Two air cylinders pull this plate down onto two workpieces in a milling fixture. Datum: plate centre; clamped, its underside is 24 mm above the base.

- Guide posts, 8.03 mm, pressed in at (±67.6, ±32).
- Draw bars at (±35.6, 0): a 10 mm neck, 7.3 mm between shoulder and cap; cap 20 x 4.5 mm. They need 0.75 mm of sideways float.
- Jaws below, centred at (±63.5, −5.2): flange 24 x 40 x 5 mm, corners R4.5, with M4 threads 15.5 mm either side in Y. Flange undersides lie 23 mm above the base.
- A 3 mm cutter with a 6 mm shank works through each jaw's 10 x 13.5 mm mouth. Jaw and plate may stand 22 mm above the work, which lies 17 mm above the base.
- A 6 mm pin at (0, 14) rises 35 mm from the base; a plate fitted the wrong way round must not close.
- Pull: 543 N per bar at worst.
- Emulsion; 60 a year.

Each bar pulls 27.9 mm inboard of its jaw, so with both jaws loaded the plate bends with at most 543 × 27.9 = 15 N m. Twelve millimetres of 6061-T6 carries that and keeps the top 19 mm above the work. A 40 x 64 mm pocket, 6 mm deep, lightens the middle underneath, where the stress is still only about 27 MPa.

The jaws sit in 4 mm pockets, which locate them and take side load off their screws. Openings of 14 x 18 mm, flared at the top, let the 6 mm shank in. Each cap sinks into a 22 mm recess, 5 mm deep. The 7 mm left below has an 11.5 mm hole, which gives the neck its float.

An 8 mm hole passes the pin. Turned round, the plate lands on it inside the pocket and stays 5 mm open. Post holes and jaw pockets are milled in one set-up, then the plate is anodised.

CAD program (CadQuery, mm):

```python
"""Clamp plate."""

import cadquery as cq

EDGE = 0.5  # chamfer on open edges and on the mouths of holes
LEAD = 0.3  # lead-in of small fits
CLEARANCE = {4: 4.5, 5: 5.5, 6: 6.6}
COUNTERBORE = {4: (8, 4.5), 5: (10, 5.5), 6: (11, 7)}  # across, deep
PLATE_L, PLATE_W, PLATE_R = 160, 80, 5
POST_X, POST_Y = 67.6, 32
CYLINDER_X = 35.6
FOUL_Y = 14
FOUL_HOLE = 8
POST_D = 8
STATION_X, STATION_Y = 63.5, -5.2
JAW_W = 24
JAW_L = 40
JAW_R = 4.5
JAW_M = 4
JAW_SCREW_Y = 15.5
CLAMP_T = 12
JAW_POCKET, JAW_PLAY = 4, 0.15
ACCESS_W, ACCESS_L, ACCESS_R, ACCESS_FLARE = 14, 18, 4.5, 1.5
LIGHTEN_W, LIGHTEN_L, LIGHTEN_R, LIGHTEN_H = 40, 64, 8, 6
NECK_HOLE, CAP_ROOM, CAP_DEPTH = 11.5, 22, 5


def four(x, y):
    """The corners of a centred rectangle."""
    return [(sx * x, sy * y) for sx in (1, -1) for sy in (1, -1)]


SIDES = (1, -1)
CYLINDERS = [(side * CYLINDER_X, 0) for side in SIDES]
STATIONS = [(side * STATION_X, STATION_Y) for side in SIDES]
POSTS = four(POST_X, POST_Y)
JAW_SCREWS = [(x, y + side * JAW_SCREW_Y) for x, y in STATIONS for side in SIDES]
FOULING_PIN = (0, FOUL_Y)


def rounded(points, width, length, radius, height):
    """Blocks with rounded corners, standing on z = 0."""
    return (
        cq.Workplane("XY")
        .pushPoints(points)
        .rect(width, length)
        .extrude(height)
        .edges("|Z")
        .fillet(radius)
    )


plate = rounded([(0, 0)], PLATE_L, PLATE_W, PLATE_R, CLAMP_T).faces(">Z").edges().chamfer(EDGE)

# the cutter's way in
plate = plate.cut(rounded(STATIONS, ACCESS_W, ACCESS_L, ACCESS_R, CLAMP_T))
access_edges = [edge for wire in plate.faces(">Z").val().innerWires() for edge in wire.Edges()]
plate = plate.newObject(access_edges).chamfer(ACCESS_FLARE)

plate = plate.cut(
    rounded(STATIONS, JAW_W + 2 * JAW_PLAY, JAW_L + 2 * JAW_PLAY, JAW_R, JAW_POCKET)
).cut(rounded([(0, 0)], LIGHTEN_W, LIGHTEN_L, LIGHTEN_R, LIGHTEN_H))

plate = (
    plate.faces(">Z")
    .workplane(origin=(0, 0, 0))
    .pushPoints(POSTS)  # H7
    .cskHole(POST_D, POST_D + 2 * LEAD, 90)
    .pushPoints([FOULING_PIN])
    .cskHole(FOUL_HOLE, FOUL_HOLE + 2 * EDGE, 90)
    .pushPoints(JAW_SCREWS)
    .cboreHole(CLEARANCE[JAW_M], *COUNTERBORE[JAW_M])
    .pushPoints(CYLINDERS)
    .cboreHole(NECK_HOLE, CAP_ROOM, CAP_DEPTH)
    .edges(">Z")
    .edges(cq.selectors.RadiusNthSelector(-1))  # the mouths of the cap room
    .chamfer(EDGE)
)

result = plate
```
